A removable weather cover is needed over the service hatch in a robot's flat deck. Datum: the rear face of a pedestal 160 mm wide, on the centreline, and the deck's surface. On each side of the pedestal two screw heads stand 2.75 mm out, 17 and 82 mm ahead of the datum and 9.5 mm up. The hatch runs from 19 to 350 mm behind the datum, 162 mm to each side. A foam gasket 10 mm wide, pressed to 3.4 mm, carries the rim. Four brackets hold M4 nuts at 221 mm behind and 33 mm ahead of the datum, 162 mm to each side and 55 mm up; their faces lean in 37 degrees from upright. Antenna pads, 64 mm across, stand 397 mm behind and 172 mm to each side. Cameras swing past 105 mm up over the hatch and 95 mm up beside the pedestal. It faces full sun and rain. 100 a year.

At 100 a year an injection mould is hard to repay, and a faceted metal cover means many welds. I vacuum-form ASA sheet, which stands sunlight, over one male tool. The wall is drawn at 2.8 mm. Skirt and notch have 4 degrees of draft, and outside edges a 6 mm radius.

The rim is about 394 mm wide and 488 mm long. Its rear corners are cut to pass the antenna pads, and a notch clears the pedestal's rear face by 3 mm and its sides by 5 mm. With 3 mm at the sides too, it would clear the screw heads there by only 0.5 mm, and by 0.25 mm as the cover is lifted off, which is less than a formed sheet strays. The notch is therefore 170 mm wide, which leaves the heads at least 2.2 mm and keeps the rim on its gasket. The flanks lean at 37 degrees to lie on the brackets. Facets and raised panels stiffen the thin sheet, and the long rear slope sheds rain. The small round boss has no function.

Over the 254 mm between screws, plastic grows about 0.9 mm more than the aluminium deck in a 50 K rise. The screw holes are therefore 6 mm for M4, and need 12 mm washers, as a 7.6 mm button head does not always cover them.

CAD program (CadQuery, mm):

```python
"""Hump. x is forward, y left, and z up from the rim; the pedestal's rear face is at x = -205, and the deck at z = -3.4."""

import math
import cadquery as cq

HUMP_WALL, HUMP_H, HUMP_SKIRT, HUMP_DRAFT, HUMP_R = 2.8, 84, 10, 4, 6
HUMP_TAIL, HUMP_TAIL_HALF, HUMP_CORNER_X, HUMP_HALF = -577, 135, -510, 197
HUMP_SHOULDER_X, HUMP_NOSE, HUMP_NOSE_HALF = -124, -88, 85
HUMP_RIDGE_X, HUMP_FLANK, HUMP_FACET_H, HUMP_BROW_H, HUMP_BROW = -405, 37, 70, 58, 45  # flank and brow in degrees from upright
HUMP_PANEL, HUMP_PANEL_H = [(-448, 8), (-196, 8), (-200, 72), (-372, 72)], 9  # x, and distance up the flank
HUMP_PAD_X, HUMP_PAD, HUMP_PAD_H = -366, (56, 232), 9
HUMP_BOSS_AT, HUMP_BOSS_D, HUMP_BOSS_H, HUMP_BOSS_SLOPE = (-522, -116), 24, 2.5, 30  # low on the rear slope
HUMP_GAP, HUMP_SIDE_GAP = 3, 5  # behind the pedestal, and at its sides, where screw heads stand out
HUMP_SCREW_X = (-426, -172)
HUMP_SCREW_UP = 54
HUMP_HOLE = 6
PAN_X = -115
PEDESTAL = (180, 160)
AHEAD = (1, 0, 0)


def sin(degrees):
    return math.sin(math.radians(degrees))


def cos(degrees):
    return math.cos(math.radians(degrees))


def tan(degrees):
    return math.tan(math.radians(degrees))


HUMP_RIM = [(HUMP_TAIL, HUMP_TAIL_HALF), (HUMP_CORNER_X, HUMP_HALF), (HUMP_SHOULDER_X, HUMP_HALF), (HUMP_NOSE, HUMP_NOSE_HALF)]
FLANK = cq.Plane(origin=(0, -HUMP_HALF, HUMP_SKIRT), xDir=AHEAD, normal=(0, -cos(HUMP_FLANK), sin(HUMP_FLANK)))  # the right one; y runs up it
HUMP_SCREWS = [(x, HUMP_SCREW_UP) for x in HUMP_SCREW_X]
NOTCH_X, NOTCH_HALF = PAN_X - PEDESTAL[0] / 2 - HUMP_GAP, PEDESTAL[1] / 2 + HUMP_SIDE_GAP


def facet(a, b, lean, z):
    """A plane through the plan line a to b at height z, leaning in from upright; outside is on the line's left."""
    along = (cq.Vector(*b) - cq.Vector(*a)).normalized()
    return cq.Plane(origin=(*a, z), xDir=along, normal=(-along.y * cos(lean), along.x * cos(lean), sin(lean)))


def beyond(face, inset):
    """A block filling the space outside a plane that is moved in by inset."""
    return cq.Workplane(face).workplane(offset=-inset).rect(2000, 2000).extrude(1000)


def boss(base, points, height, inset, *cuts):
    """A raised panel with 45 degree edges, rooted under its base plane and trimmed by the cuts."""
    sunk = HUMP_R
    panel = (
        cq.Workplane(base)
        .workplane(offset=-inset - sunk)
        .polyline(points)
        .close()
        .offset2D(sunk + inset - inset * math.sqrt(2), "intersection")
        .extrude(height + sunk, taper=45)
    )
    for cut in cuts:
        panel = panel.cut(beyond(cut, inset))
    return panel.edges().filter(lambda e: base.toLocalCoords(e.Center()).z > 1 - inset - sunk).fillet(HUMP_R - inset)


def hump_body(inset, below=0):
    """The hump's faceted body, with every face moved in by inset and the skirt carried on below the rim."""
    rear_lean = math.degrees(math.atan((HUMP_RIDGE_X - HUMP_TAIL) / (HUMP_H - HUMP_SKIRT)))
    rise = HUMP_FACET_H - HUMP_SKIRT
    apex = cq.Vector(HUMP_TAIL + rise * tan(rear_lean), HUMP_HALF - rise * tan(HUMP_FLANK), HUMP_FACET_H)
    tail, corner, shoulder, nose = HUMP_RIM
    a, b = cq.Vector(*tail, HUMP_SKIRT), cq.Vector(*corner, HUMP_SKIRT)
    top = cq.Plane(origin=(0, 0, HUMP_H), xDir=AHEAD, normal=(0, 0, 1))
    rim = [(HUMP_TAIL, 0), *HUMP_RIM]
    faces = [facet(p, q, HUMP_DRAFT, HUMP_SKIRT) for p, q in zip(rim, rim[1:])]
    faces += [facet(rim[0], tail, rear_lean, HUMP_SKIRT), facet(corner, shoulder, HUMP_FLANK, HUMP_SKIRT), cq.Plane(origin=a, normal=(apex - a).cross(b - a))]
    faces += [facet(shoulder, nose, HUMP_BROW, HUMP_BROW_H), top]
    notch = [facet((NOTCH_X, NOTCH_HALF), (NOTCH_X, 0), HUMP_DRAFT, 0), facet((0, NOTCH_HALF), (NOTCH_X, NOTCH_HALF), HUMP_DRAFT, 0)]

    pocket = cq.Workplane(origin=(NOTCH_X, 0, 0)).box(400, 400, 400)
    for face in notch:
        pocket = pocket.intersect(beyond(face, inset))

    half = cq.Workplane(origin=(HUMP_TAIL - 20, 0, -below)).box(-HUMP_TAIL, HUMP_HALF + 20, HUMP_H + below + 20, centered=False)
    for face in faces:
        half = half.cut(beyond(face, inset))
    half = half.cut(pocket)
    body = half.union(half.mirror("XZ"))
    body = (
        body.edges()
        .filter(lambda e: abs(e.Center().x - NOTCH_X) < 12 and e.BoundingBox().zlen > HUMP_H / 2)
        .fillet(HUMP_GAP + inset)
    )
    body = (
        body.edges()
        .filter(lambda e: e.Center().z > 1 - below and (e.Center().z > HUMP_H - inset - 1 or abs(e.Center().x - NOTCH_X) > 12))
        .fillet(HUMP_R - inset)
    )

    foot = FLANK.origin + FLANK.yDir * HUMP_PANEL[0][1]
    panel = boss(FLANK, HUMP_PANEL, HUMP_PANEL_H, inset, facet((0, foot.y), (-1, foot.y), HUMP_DRAFT, foot.z))
    body = body.union(panel).union(panel.mirror("XZ"))

    length, width = HUMP_PAD
    pad = [(HUMP_PAD_X + i * length / 2, j * width / 2) for i, j in ((1, 1), (-1, 1), (-1, -1), (1, -1))]
    body = body.union(boss(top, pad, HUMP_PAD_H, inset))

    x, y = HUMP_BOSS_AT
    crown = HUMP_BOSS_D / 2 - inset * tan(HUMP_BOSS_SLOPE / 2)
    out = cq.Vector(-cos(rear_lean), 0, sin(rear_lean))
    root = cq.Vector(x, y, HUMP_SKIRT + (x - HUMP_TAIL) / tan(rear_lean)) - out * (1 + inset)
    cone = cq.Solid.makeCone(crown + (HUMP_BOSS_H + 1) / tan(HUMP_BOSS_SLOPE), crown, HUMP_BOSS_H + 1, root, out)
    return body.union(cq.Workplane(obj=cone))


holes = cq.Workplane(FLANK).pushPoints(HUMP_SCREWS).circle(HUMP_HOLE / 2).extrude(-2 * HUMP_WALL)

hump = hump_body(0).cut(hump_body(HUMP_WALL, below=1)).cut(holes).cut(holes.mirror("XZ"))

result = hump
```
